We need a seat for a ball bearing, 72 outside and 19 wide, in an aluminium motor housing that can reach 124 °C. The bearing must not come loose there, and no gear oil may creep past the seat.

Take the bearing's rear face as zero, plus toward the front. The housing gives a bore of 78 (-0.015 to +0.004) from 5.5 to 24, then a recess of 80.7 from 24 to 26. The bore's front edge is chamfered to 78.6. From 1.5 backward the winding surrounds you, with 83 mm free inside it. A shield's 72 mm spigot, with an O-ring, enters from 26 and presses on the bearing's outer ring at 19 with 6 kN. The shield itself stands 0.3 clear of the housing, on its screws. The bearing's thrust is up to 1.1 kN either way, and its side load up to 4.4 kN. The outer ring's face is 57.4 inside. Yearly need: 1,500.

Aluminium grows away from a steel bearing, so a steel sleeve goes between them and takes part of the loss of fit. It is C45, turned from hollow bar.

The outside is 78.1 mm, +0.02 at most. At the loosest it is 0.096 mm tight and lasts 0.096 / (78 × 10.4e-6) = 118 K, to 138 °C. The same unbroken fit stops the oil. The 72 mm bore is honed after shrinking in, since the squeeze closes it. It runs on to the front, where the O-ring seals in it. A hone can't finish a square corner, so a relief 3 mm wide and 0.3 mm deep is turned first where the bore meets the lip.

A lip 3 mm thick with a 63 mm bore backs the outer ring and stays clear of the bearing's seal. The shield's clamp pushes the sleeve backward, so a collar of 80.5 × 2 mm rests in the recess. It bears on about 237 mm², or 84 MPa at the 20 kN that the ring needs. The same 20 kN pulls and bends the 2.75 mm wall at the relief with about 210 MPa, and C45 yields above 300. Behind the housing's seat the sleeve stands free inside the winding, 2.4 mm clear a side.

By itself the sleeve doesn't keep the bearing tight. By 124 °C the squeeze has lost 78 × 10.4e-6 × 104 = 0.084 mm, and the thin wall springs back by some 60% of that, so the bore opens by about 0.05 mm round the ring. Then only the shield's clamp holds the ring. A shield on its screws alone stands clear of the housing and its spigot has play in the same bore, so it shifts along with the ring and at 6 kN only the lip holds: 0.12 × 6 = 0.7 kN of friction against a side load of 4.4 kN. The designers of shield and housing are therefore asked for a clamp of 20 kN, from a stiffer shield on six M5 screws, and for two 5 mm dowels that fix the shield sideways. Once the screws are tight, the dowels' holes are reamed to 4.98 mm through the shield and on into the housing, with the shield's bore plugged against chips, and the dowels are pressed in. In the housing the holes end blind, so that neither oil nor chips reach the winding. Then both faces hold the ring, with 2 × 0.12 × 20 = 4.8 kN of friction. No sleeve is made until clamp and dowels are settled, since without them the ring slips.

The model, in FreeCAD:

```python
"""Front liner. Its z = 0 is the bearing's rear face; names that end in _Z count from the motor's mounting face, 35.5 behind that."""

import FreeCAD as App
import Part
from FreeCAD import Vector

LEAD_IN = 0.5
LEDGE_Z = 61.5
SHIELD_SPIGOT_L = 7
FRONT_BEARING = (30, 72, 19, 44.6)  # bore, outside, width, inner ring's outside
FRONT_BEARING_Z = LEDGE_Z - SHIELD_SPIGOT_L - FRONT_BEARING[2]
FRONT_LINER_D, FRONT_LINER_GRIP, FRONT_LINER_COLLAR, FRONT_LINER_LIP = 78, 0.1, (80.5, 2), (63, 3)  # collar and lip: diameter, thickness
FRONT_LINER_RELIEF = (3, 0.3)  # width, depth: the hone runs out here, before the lip


def section(*corners):
    """Half a section through the axis, from (radius, z) corners."""
    points = [Vector(r, 0, z) for r, z in corners]
    return Part.Face(Part.makePolygon(points + points[:1]))


LINER_SEAT_Z = LEDGE_Z - FRONT_LINER_COLLAR[1]
FRONT_LINER_L, FRONT_LINER_R = LEDGE_Z - FRONT_BEARING_Z, (FRONT_LINER_D + FRONT_LINER_GRIP) / 2
FRONT_LINER_OUTSIDE = [(FRONT_LINER_R - LEAD_IN, -FRONT_LINER_LIP[1]), (FRONT_LINER_R, 1.5 - FRONT_LINER_LIP[1]), (FRONT_LINER_R, LINER_SEAT_Z - FRONT_BEARING_Z),
                       (FRONT_LINER_COLLAR[0] / 2, LINER_SEAT_Z - FRONT_BEARING_Z), (FRONT_LINER_COLLAR[0] / 2, FRONT_LINER_L)]
FRONT_LINER_BORE = [(FRONT_BEARING[1] / 2 + LEAD_IN, FRONT_LINER_L), (FRONT_BEARING[1] / 2, FRONT_LINER_L - 1), (FRONT_BEARING[1] / 2, FRONT_LINER_RELIEF[0]),
                    (FRONT_BEARING[1] / 2 + FRONT_LINER_RELIEF[1], FRONT_LINER_RELIEF[0]), (FRONT_BEARING[1] / 2 + FRONT_LINER_RELIEF[1], 0), (FRONT_LINER_LIP[0] / 2, 0)]

liner = section(*FRONT_LINER_OUTSIDE, *FRONT_LINER_BORE, (FRONT_LINER_LIP[0] / 2, -FRONT_LINER_LIP[1])).revolve(Vector(0, 0, 0), Vector(0, 0, 1), 360)

result = liner
Part.show(result)
```
